We need the wall that closes the sides of a drone's body against spray and dust, 150 a year. Heights are from the underside of the lower frame plate.

That plate has twelve sides: 211 mm from the centre towards the six arms (30°, 90° and so on) and 197 between them. A second plate with the same outline has its top at 56. The wall hangs from the lower plate by M3 screws at radius 191, midway between arms, with one more 13 mm anticlockwise of the screw at 240°, seen from above. Clamp hardware under the plate reaches 202 mm from the centre at each arm.

Arm barrels of 43 mm pass through at height 28. Each carries a rubber ring, 52 across, whose lip needs a flat outside face about 217 mm from the centre. The canopy brings down a foam strip, 5 thick and 7 wide, between 211 and 218 mm from the centre at the arm faces. Its free underside is at 61, and the wall should squeeze it by a third. It works outdoors, in sun.

A moulded wall of this size would need an expensive tool for 150 a year, so I thermoform a tub in ASA, which stands sunlight, and rout out its floor and holes. The skin is 2 mm, and the sides lean out by 2° so that the tub leaves its tool.

Twelve facets follow the plates. Those at the arms have about 57 mm of flat, enough for the 52 mm sealing ring. The arm holes are 44 mm, half a millimetre clear all round the barrel.

What remains of the floor is a flange under the lower plate. Its inner edge lies 206 mm from the centre at the arms, clear of the clamp hardware. Between the arms, 42 mm wide tabs reach in to 181 mm to take the screws. The rim stands at 62.6 mm and presses 1.6 mm into the foam.

The model, in CadQuery:

```python
"""Side wall. A formed tub whose floor is routed out to a flange. z counts from the ground; the lower plate's underside is at z = 582."""

import math
import cadquery as cq

ARM_Z = 610  # height of the arm axes
ARMS = (30, 90, 150, 210, 270, 330)
SIDES = (0, 60, 120, 180, 240, 300)  # the walls between the arms
CLEAR = {3: 3.4, 4: 4.5, 5: 5.5, 6: 6.6}  # clearance holes
WALL_FACET, WALL_SIDE = 218, 204  # from the centre to the arm faces and to the sides, at the rim
WALL_Z1, WALL_DRAFT, WALL_R = 644.6, 2, 5
SKIN, FLAT_SKIN = 2, 2.1  # formed sheet stays thicker where it lies flat on the tool
WALL_FLANGE, FLANGE_TAB, ROUTED_R, ARM_HOLE = 12, (42, 22), 6.5, 44  # the flange under the lower plate
TAB_R = 4
PLATE_T = 3
PLATE_GAP = 50
LOWER_Z = ARM_Z - PLATE_GAP / 2 - PLATE_T
WALL_Z0 = LOWER_Z - FLAT_SKIN
POST_R = 191
MAST_SIDE = 240
MAST_BOLT = 13


def turned(angle, x, y=0):
    """The point x, y turned about the vertical axis."""
    c, s = math.cos(math.radians(angle)), math.sin(math.radians(angle))
    return (x * c - y * s, x * s + y * c)


def arm_corners(angle, inset):
    """The two corners of an arm face in the body's twelve-sided plan, inset from the rim."""
    facet, side = WALL_FACET - inset, WALL_SIDE - inset
    half = 2 * side - facet * math.sqrt(3)
    return [turned(angle, facet, s * half) for s in (-1, 1)]


def wall_body(inset, floor_z):
    """The solid tub from the rim down to floor_z; inset gives the same body a wall's thickness smaller."""
    rim_inset = inset / math.cos(math.radians(WALL_DRAFT))
    return (
        cq.Workplane("XY", origin=(0, 0, WALL_Z1))
        .polyline([p for a in ARMS for p in arm_corners(a, rim_inset)])
        .close()
        .extrude(-(WALL_Z1 - floor_z), taper=WALL_DRAFT)
        .edges("not >Z")
        .fillet(WALL_R - inset)
    )


POSTS = [turned(a, POST_R) for a in SIDES]
BRACKET_BOLT = turned(MAST_SIDE, POST_R, MAST_BOLT)
FLANGE_HOLES = POSTS + [BRACKET_BOLT]


def from_axis(edge):
    return math.hypot(edge.Center().x, edge.Center().y)


def floor_opening():
    """The routed opening, which leaves a tab for the post at the middle of each side."""
    side = WALL_SIDE - WALL_FLANGE
    tab_x, tab_y = side - FLANGE_TAB[1] / 2, FLANGE_TAB[0] / 2
    points = []
    for side_angle, arm_angle in zip(SIDES, ARMS):
        tab = [(side, -tab_y), (tab_x, -tab_y), (tab_x, tab_y), (side, tab_y)]
        points += [turned(side_angle, x, y) for x, y in tab]
        points += arm_corners(arm_angle, WALL_FLANGE)
    return (
        cq.Workplane("XY", origin=(0, 0, WALL_Z0))
        .polyline(points)
        .close()
        .extrude(FLAT_SKIN)
        # the tips of the tabs
        .edges("|Z")
        .filter(lambda e: from_axis(e) < POST_R)
        .fillet(TAB_R)
        # the roots of the tabs and the corners of the outline
        .edges("|Z")
        .filter(lambda e: from_axis(e) > POST_R)
        .fillet(ROUTED_R)
    )


flange_holes = (
    cq.Workplane("XY", origin=(0, 0, WALL_Z0))
    .pushPoints(FLANGE_HOLES)
    .circle(CLEAR[3] / 2)
    .extrude(FLAT_SKIN)
)
arm_hole = cq.Workplane("YZ", origin=(WALL_FACET, 0, ARM_Z)).circle(ARM_HOLE / 2).extrude(-3 * SKIN)

wall = (
    wall_body(0, WALL_Z0)
    .cut(wall_body(SKIN, WALL_Z0 + FLAT_SKIN))
    .cut(floor_opening())
    .cut(flange_holes)
)
for a in ARMS:
    wall = wall.cut(arm_hole.rotate((0, 0, 0), (0, 0, 1), a))

result = wall
```
